Small stops keep two swinging links in place on 2 mm steel rods in a toy that pupils assemble by hand. On the main rod, measured outward from the head's outer face, each link occupies 6.3 to 9.3 mm and the rod ends at 17 mm; stops must fill the first 6 mm and also hold the link from outside. On two shorter pins, each link needs a stop on its outer side only, with 6.7 mm of pin left beyond the link. The links' holes are 2.3 mm and must stay free to turn. Side forces are slight, since the rods carry the links' pull. One pattern should serve all eight places in each toy, which makes 160,000 a year.

At 160,000 a year, one small mould for a single pattern is the obvious choice. The 6 mm between head and link sets the length: two collars of 3 mm fill it, and one alone serves as the outer stop, with room to spare on rod and pin.

The collar has to grip without a screw. Its bore is 1.9 mm on a 2 mm rod, a stretch of 0.1/1.9 = 5%, which HDPE takes without cracking. A chamfer of 0.3 mm opens each end of the bore to 2.5 mm, so the rod finds its way in from either side and nobody can fit the collar the wrong way round.

The outside is 5.5 mm across. That gives a wall of 1.8 mm and, outside the chamfer, a flat face 1.5 mm wide against the link.

The model, in FreeCAD:

```python
"""Orange collar."""

import FreeCAD as App
import Part
from FreeCAD import Vector

GRIP = 0.1  # the bore is this much smaller than the rod
ROD_D = 2
ROD_CHAMFER = 0.3
COLLAR_D, COLLAR_L = 5.5, 3
d = COLLAR_D
bore = ROD_D - GRIP
length = COLLAR_L

part = Part.makeCylinder(d / 2, length)
part = part.cut(Part.makeCylinder(bore / 2, length + 2, Vector(0, 0, -1)))
bore_edges = [e for e in part.Edges if isinstance(e.Curve, Part.Circle) and e.Curve.Radius < ROD_D / 2]
part = part.makeChamfer(ROD_CHAMFER, bore_edges)

result = part
Part.show(result)
```
